In a vacuum gripper for cartons, one part between the vacuum chamber and the foam must keep open cells from draining the rest. The gripper is 220 × 400 mm with 8 mm corners. From its centre, the foam's 36 round cells, 28 mm across, lie at ±40 and ±80 mm over the width and every 42 mm from -168 to 168 mm along the length. The chamber above reaches over the centre of every cell. M4 threads in the chamber's plate lie on the long centreline at ±60 and ±170 mm, and the foam is open there for screw heads. With half the cells uncovered, the ejector can draw about 80 l/min and still keep 0.44 bar of vacuum. The covered half must then hold a 21 kg carton at least twice over. 200 a year.

Half the cells open means 18 leaks sharing 80 l/min, or about 4.5 l/min each. A plain 0.8 mm hole over each cell passes no more than that, with no moving part to clog or stick. The 18 covered cells then hold 18 × 616 mm² × 0.044 N/mm² = 490 N, against 206 N for the carton: 2.4 times.

The plate is 1.52 mm 5052 aluminium sheet, light on the end of an arm and stiff enough: the chamber's plate backs it along the edges and the middle, and across the chamber's two channels, each 68 mm wide, it bends only about 0.1 mm at 0.44 bar. The outline, 220 × 400 mm with 8 mm corners, and the four 4.5 mm screw holes are laser-cut. The 36 small holes are drilled afterwards, since their diameter sets the flow. The faces stay flat for bonding to plate and foam.

The part in build123d (millimetres):

```python
"""Valve plate. A restrictor over each cell passes 4.5 l/min at most: with half the cells open, 0.44 bar is left, and the rest hold 490 N."""

from collections import namedtuple
from types import SimpleNamespace as Sizes
from build123d import *

PITCH = {3: 0.5, 4: 0.7, 5: 0.8, 6: 1, 8: 1.25, 10: 1.5, 12: 1.75, 16: 2}
CLEARANCE = {3: 3.4, 4: 4.5, 5: 5.5, 6: 6.6, 8: 9, 10: 11, 12: 13.5}
GRIPPER = Sizes(w=220, l=400, t=9.53, corner=8, valve_t=1.52, foam_t=20)
RESTRICTOR_D = 0.8
CELLS = [(x, 42 * k) for x in (-80, -40, 40, 80) for k in range(-4, 5)]
VALVE_SCREWS = [(0, y) for y in (-170, -60, 60, 170)]
Z = Vector(0, 0, 1)


def frame(origin, z_dir, x_dir=None):
    return Plane(origin=origin, x_dir=x_dir, z_dir=z_dir).location


Drilling = namedtuple("Drilling", "at along d depth kind sink pitch", defaults=("plain", 0, 0))


def drill(holes):
    cutters = []
    for h in holes:
        r = h.d / 2
        mouth = [(h.sink / 2 + 0.5, -0.5), (r, h.sink / 2 - r)] if h.sink else [(r, -0.01)]
        floor = [(r, h.depth), (0, h.depth)]
        if h.kind == "blind tap":
            core, deep = r - PITCH[h.d] / 2, h.depth + 4 * PITCH[h.d]
            floor = [(r, h.depth), (core, h.depth), (core, deep - 0.6 * core), (0, deep)]
        section = Face(Wire.make_polygon([(u, 0, v) for u, v in [(0, mouth[0][1]), *mouth, *floor]]))
        cutters.append(frame(h.at, h.along) * Rot(0, 0, 45 if h.sink else 0) * Solid.revolve(section, 360, Axis.Z))
    add(cutters, mode=Mode.SUBTRACT)


def plate(w, l, t, r, holes=(), z=0):
    """A laser-cut blank with round corners; holes: (diameter, places)."""
    with BuildPart() as blank:
        with BuildSketch(Plane.XY.offset(z)):
            RectangleRounded(w, l, r)
            for d, places in holes:
                with Locations(*places):
                    Circle(d / 2, mode=Mode.SUBTRACT)
        extrude(amount=t)
    return blank.part


RESTRICTORS = [Drilling(Vector(x, y, GRIPPER.valve_t), -Z, RESTRICTOR_D, GRIPPER.valve_t) for x, y in CELLS]


def valve_blank():
    return plate(GRIPPER.w, GRIPPER.l, GRIPPER.valve_t, GRIPPER.corner, [(CLEARANCE[4], VALVE_SCREWS)])


blank = valve_blank()
holes = RESTRICTORS

with BuildPart() as piece:
    add(blank)
    drill(holes)

result = piece.part
```
